Design the wheel-side half of a small gearbox housing, made 80,000 times a year; measure from the output axis in the parting plane, x to the nose, z to the wheel. The other half brings three 1.5 mm steel pins at (−14.9, 0), (−8.2, 3.9) and (−7.8, −3.9), ending at z 9 or up to 0.2 short, with gears that end at z 1.0, 3.7 and 7.4, and two pegs, 1.6 mm across and 2 high, at (8.4, ±8.6); a 5.4 mm shaft leaves here with 54 N on its bearing standing and about 5 N rolling, its gear's hub ending at z 8.1 and the wheel's hub starting at z 10.7. It also seats half of a motor can (20.1 mm round, 15.1 over flats, front at x −27.5, with a boss 6.1 mm across and 1.6 long), hooks an elastic strap, 0.9 mm thick with 6 mm wide eyes, passes M3 screws at (−20.5, ±8.75), and is closed by 1.7 x 14 mm screws with heads 3.2 mm across and 1.4 high at (−24.8, ±8.2), under a flat bracket that lies on its face.

Three pins and two pegs all want to locate this half, and mouldings never shrink quite alike. I let the pins do it. Their holes have 0.08 mm of play, so all three enter together, and are deep enough for the longest pin. The peg holes begin as slots, 1.7 x 2 mm, that point at the pins; they stop rotation and take up the difference in shrinkage.

The half is 10.2 mm deep, moulded in ABS with 1.2 mm walls, 0.95 over the motor's flat, and 0.6 degrees of draft. Its shaft bore is 2 mm long with about 0.1 mm of play, and its 0.3 mm lead-in leaves 1.7 mm to bear: 54 N over 5.4 × 1.7 mm is 5.9 MPa, fair for plastic standing still. Rolling, 5 N makes 0.5 MPa, fair for a greased plain bearing at low speed. Bosses come down to 0.1 or 0.15 mm above the gears and keep them on their levels.

The closing screws' heads sink 1.6 mm, so the bracket lies flat over them. The strap's hook has a window under its lip, which lets the tool open straight. A 4 mm peg stands on the outer face and a holed lug on the nose.

The model, in CadQuery:

```python
"""Outer case."""

import math
import cadquery as cq

BOX_H, NOSE, BOX_BACK = 23, 11.3, 26.8
INNER_T, OUTER_T = 8.6, 10.2  # depths of the two halves
NOSE_R, BOX_EDGE_R = 5, 0.8
WALL, DRAFT = 1.2, 0.6
FOOT_R, CORNER_R = WALL / 2, 0.8  # inside the case: at the foot of walls, ribs and bosses, and in the upright corners
SLEEVE_D, SLEEVE_END = 22.6, 38.3
MOUNT_X, MOUNT_PITCH = -20.5, 17.5  # TT gearmotor pattern, for M3
MOUNT_HOLE = 3.1
BLOCK_R = 2.7  # round each mounting hole
HAUNCH_END = -8.5  # the side walls thicken from here to those blocks, where a blow on the wheel bends them most
LUG_L, LUG_W, LUG_T, LUG_HOLE = 5, 5, 3, 2
PEG_X, PEG_D, PEG_H = -11, 4, 2
HOOK_X, HOOK_L, HOOK_W, HOOK_LIP, HOOK_T, HOOK_R = -31.5, 2, 5, 1.2, 1, 0.4
CASE_SCREW_AT = (-24.8, 8.2)
CASE_SCREW_HEAD = 3.2
CASE_SCREW_SINK = 1.6
CASE_SCREW_CLEAR = 1.8
DOWEL_AT, DOWEL_D = (8.4, 8.6), 1.6  # pegs between the halves; their holes open in the outer face
DOWEL_H, DOWEL_BOSS = 2, 3.6
DOWEL_FLOAT = 0.15  # each way, in slots that point at the gear pins and take up the halves' unlike shrinkage
JOURNAL_BOSS, JOURNAL_L = 8.4, 2
RUN_PLAY = 0.1
END_PLAY = 0.1
CROWN_END_PLAY = 0.15  # all of it above, since its teeth push the crown gear onto its boss
PIN_PLAY = 0.08  # round the three gear pins in the outer case, so that all go in at once
SEAT_PLAY, CAN_PLAY = 0.1, 0.2  # round the pegs and the motor's boss, and round the can
LEAD_IN, PIN_LEAD_IN = 0.3, 0.2
MODULE = 0.5
Z_CROWN_PINION, Z_FIRST = 8, 23
Z_FIRST_PINION, Z_SECOND = 10, 21
Z_SECOND_PINION, Z_OUTPUT = 9, 26
CROWN_X, FIRST_ANGLE = -14.9, 30  # the crown's pin, whose pinion clears the end of the motor's shaft, and the way from it to the next
CROWN_LEVELS = (-4.5, -2.9, 1.0)  # underside, top of the wheel, top of the pinion
FIRST_LEVELS = (-1.3, 0.7, 3.7)
SECOND_LEVELS = (1.5, 3.5, 7.4)
PIN_D, PIN_L, PIN_FOOT = 1.5, 16, -7  # ground axle pins, from wall to wall
PIN_BOSS = 3.6
SHAFT_D = 5.4
SHAFT_OUT = 9
MOTOR_X = -27.5  # its front, in the gearbox
CAN_D = 20.1
CAN_FLATS = 15.1
CAN_BOSS_D, CAN_BOSS_H = 6.1, 1.6
STRAP_T = 0.9


def polar(radius, angle):
    return cq.Vector(radius * math.cos(math.radians(angle)), radius * math.sin(math.radians(angle)), 0)


def bearing_of(way):
    return math.degrees(math.atan2(way.y, way.x))


def slope(angle):
    return math.tan(math.radians(angle))


def paired(*points):
    return [(x, sy * y) for x, y in points for sy in (1, -1)]


def second_centre():
    """The second gear's pin lies at its centre distances from the first gear and from the output."""
    to_first, to_output = MODULE * (Z_FIRST_PINION + Z_SECOND) / 2, MODULE * (Z_SECOND_PINION + Z_OUTPUT) / 2
    turn = math.acos((to_output**2 + FIRST_AT.Length**2 - to_first**2) / (2 * to_output * FIRST_AT.Length))
    return polar(to_output, bearing_of(FIRST_AT) + math.degrees(turn))


CROWN_AT = cq.Vector(CROWN_X, 0, 0)
FIRST_AT = CROWN_AT + polar(MODULE * (Z_CROWN_PINION + Z_FIRST) / 2, FIRST_ANGLE)
SECOND_AT = second_centre()
GEAR_PINS = [  # each pin, and where its boss ends
    (CROWN_AT, CROWN_LEVELS[2] + CROWN_END_PLAY),
    (FIRST_AT, FIRST_LEVELS[2] + END_PLAY),
    (SECOND_AT, SECOND_LEVELS[2] + END_PLAY),
]
PINS_MIDDLE = (CROWN_AT + FIRST_AT + SECOND_AT) * (1 / 3)
MOUNT_HOLES = paired((MOUNT_X, MOUNT_PITCH / 2))
CASE_SCREWS = paired(CASE_SCREW_AT)


def shank_d(from_tip):
    """The output shaft has its nominal size where it leaves the case."""
    return SHAFT_D - 2 * slope(DRAFT) * (SHAFT_OUT - from_tip)


def cones(points, bottom_r, top_r, height, z=0):
    """Upright cones that stand at the points, at height z."""
    cone = cq.Solid.makeCone(bottom_r, top_r, height, cq.Vector(0, 0, z), cq.Vector(0, 0, 1))
    return cq.Workplane("XY").pushPoints(points).eachpoint(lambda loc: cone.moved(loc))


def gear_room():
    """The inside of the case at the parting, between its corner blocks."""
    side, back, front = BOX_H / 2 - WALL, WALL - BOX_BACK, NOSE - WALL
    mount_y, (dowel_x, dowel_y) = MOUNT_PITCH / 2, DOWEL_AT
    block_r, boss_r = BLOCK_R, DOWEL_BOSS / 2
    block_mid, boss_mid = block_r * math.sqrt(0.5), boss_r * math.sqrt(0.5)
    return (
        cq.Workplane("XY")
        .moveTo(front, boss_r - dowel_y)
        .lineTo(front, dowel_y - boss_r)
        .lineTo(dowel_x, dowel_y - boss_r)
        .threePointArc((dowel_x - boss_mid, dowel_y - boss_mid), (dowel_x - boss_r, dowel_y))
        .lineTo(dowel_x - boss_r, side)
        .lineTo(HAUNCH_END, side)
        .lineTo(MOUNT_X + block_r, mount_y)
        .threePointArc((MOUNT_X + block_mid, mount_y - block_mid), (MOUNT_X, mount_y - block_r))
        .lineTo(back, mount_y - block_r)
        .lineTo(back, block_r - mount_y)
        .lineTo(MOUNT_X, block_r - mount_y)
        .threePointArc((MOUNT_X + block_mid, block_mid - mount_y), (MOUNT_X + block_r, -mount_y))
        .lineTo(HAUNCH_END, -side)
        .lineTo(dowel_x - boss_r, -side)
        .lineTo(dowel_x - boss_r, -dowel_y)
        .threePointArc((dowel_x - boss_mid, boss_mid - dowel_y), (dowel_x, boss_r - dowel_y))
        .close()
        .offset2D(-CORNER_R)  # in and out again, which rounds every corner
        .offset2D(CORNER_R)
    )


def motor_trough(diameter, flats, x0, x1):
    """Half of a flatted barrel along x, with drafted ends, on one side of the parting."""
    ends = cq.Workplane("XY", origin=((x0 + x1) / 2, 0, 0)).rect(x1 - x0, 2 * diameter).extrude(flats / 2, taper=DRAFT)
    return cq.Workplane("YZ", origin=(x0, 0, 0)).circle(diameter / 2).extrude(x1 - x0).intersect(ends)


def motor_seat():
    """The room for the 130 can, whose rounded shoulder clears the radius at the seat's end."""
    seat = motor_trough(CAN_D + CAN_PLAY, CAN_FLATS + CAN_PLAY, -SLEEVE_END - 1, MOTOR_X)
    return seat.faces(">X").edges("not <Z").fillet(FOOT_R)


floor = OUTER_T - WALL
hook_under, bore = INNER_T + STRAP_T + 0.2, (shank_d(SHAFT_OUT + JOURNAL_L) + RUN_PLAY) / 2
seat, peg_hole = (PIN_D + PIN_PLAY) / 2, (DOWEL_D + SEAT_PLAY) / 2

box_outline = cq.Sketch().rect(NOSE + BOX_BACK, BOX_H).vertices(">X").fillet(NOSE_R).reset()
case = (
    cq.Workplane("XY", origin=((NOSE - BOX_BACK) / 2, 0, 0))
    .placeSketch(box_outline)
    .extrude(OUTER_T, taper=DRAFT)
    .faces(">Z")
    .edges("not <X")
    .fillet(BOX_EDGE_R)
)
case = case.union(motor_trough(SLEEVE_D, 2 * INNER_T, -SLEEVE_END, -BOX_BACK + WALL))
case = case.cut(gear_room().extrude(floor, taper=DRAFT))
case = case.cut(motor_seat())
case = case.cut(
    cq.Workplane("YZ", origin=(MOTOR_X, 0, 0)).circle((CAN_BOSS_D + SEAT_PLAY) / 2).extrude(CAN_BOSS_H + 0.5, both=True)
)

# nose lug
lug = (
    cq.Workplane("XY", origin=(NOSE + LUG_L / 2 - 0.25, 0, 0))
    .rect(LUG_L + 0.5, LUG_W)
    .extrude(LUG_T / 2)
    .edges("|Z and >X")
    .fillet(0.6)
    .cut(cq.Workplane("XY", origin=(NOSE + LUG_L / 2, 0, 0)).circle(LUG_HOLE / 2).extrude(LUG_T))
)
case = case.union(lug)

# hook for the strap
hook = (
    cq.Workplane("XZ", origin=(HOOK_X, 0, 0))
    .polyline([
        (-HOOK_L, INNER_T),
        (0, INNER_T),
        (0, hook_under),
        (HOOK_LIP, hook_under),
        (HOOK_LIP, hook_under + HOOK_T),
        (-HOOK_L + 0.8, hook_under + HOOK_T),
        (-HOOK_L, hook_under),
    ])
    .close()
    .extrude(HOOK_W / 2, both=True)
    .edges("|Y and >Z")
    .fillet(HOOK_R)
)
case = case.union(hook)
case = case.cut(  # window for the steel that forms its lip
    cq.Workplane("XY", origin=(HOOK_X + HOOK_LIP / 2, 0, 0)).box(HOOK_LIP, HOOK_W, INNER_T, centered=(True, True, False))
)

# greased plain bearing of the output shaft, which slides at 0.06 m/s
case = case.union(cq.Workplane("XY", origin=(0, 0, floor)).circle(JOURNAL_BOSS / 2).extrude(WALL - JOURNAL_L))
for at, end in GEAR_PINS:  # each pin's boss ends at its gear
    height = floor - end
    case = case.union(cones([(at.x, at.y)], PIN_BOSS / 2, PIN_BOSS / 2 + slope(DRAFT) * height, height, end))
case = case.faces("|Z").filter(lambda f: abs(f.Center().z - floor) < 0.01).edges().fillet(FOOT_R)

# the bore follows the shaft's draft
case = case.cut(cones([(0, 0)], bore, (SHAFT_D + RUN_PLAY) / 2, JOURNAL_L, OUTER_T - JOURNAL_L))
case = case.cut(cones([(0, 0)], bore + LEAD_IN, bore - 0.1, LEAD_IN + 0.1, OUTER_T - JOURNAL_L))
case = case.cut(cones(MOUNT_HOLES, MOUNT_HOLE / 2, MOUNT_HOLE / 2 + slope(DRAFT) * OUTER_T, OUTER_T))
case = case.cut(cones(MOUNT_HOLES, MOUNT_HOLE / 2, MOUNT_HOLE / 2 + LEAD_IN, LEAD_IN, OUTER_T - LEAD_IN))

for at, mouth in GEAR_PINS:  # the pins' free ends slide into these holes
    case = case.cut(
        cq.Workplane("XY", origin=(at.x, at.y, mouth)).circle(seat).extrude(PIN_FOOT + PIN_L + 2 * END_PLAY - mouth)
    )
    case = case.cut(cones([(at.x, at.y)], seat + PIN_LEAD_IN, seat, PIN_LEAD_IN, mouth))

peg = cones([(PEG_X, 0)], PEG_D / 2, PEG_D / 2 - 0.1, PEG_H, OUTER_T).val()
case = case.union(cq.Workplane(obj=peg).faces(">Z").edges().fillet(0.5))
case = case.cut(  # cored from inside
    cq.Workplane("XY", origin=(PEG_X, 0, OUTER_T - WALL)).circle(PEG_D / 2 - 1.1).extrude(PEG_H)
)

case = case.cut(cones(paired(DOWEL_AT), peg_hole, peg_hole - slope(DRAFT) * OUTER_T, OUTER_T))
for x, y in paired(DOWEL_AT):  # the gear pins locate the halves, and the pegs in their slots only keep them from turning
    case = case.cut(
        cq.Workplane("XY", origin=(x, y, 0))
        .slot2D(2 * DOWEL_FLOAT + 2 * peg_hole, 2 * peg_hole, bearing_of(cq.Vector(x, y, 0) - PINS_MIDDLE))
        .extrude(DOWEL_H + 2 * LEAD_IN, taper=DRAFT)
    )

case = case.cut(cones(CASE_SCREWS, CASE_SCREW_CLEAR / 2 + slope(DRAFT) * OUTER_T, CASE_SCREW_CLEAR / 2, OUTER_T))
case = case.cut(  # the heads' recesses run out at the step
    cq.Workplane("XY", origin=(0, 0, OUTER_T))
    .pushPoints([(x - CASE_SCREW_HEAD / 2, y) for x, y in CASE_SCREWS])
    .slot2D(2 * CASE_SCREW_HEAD + 0.2, CASE_SCREW_HEAD + 0.2)
    .extrude(-CASE_SCREW_SINK)
)

result = case
```
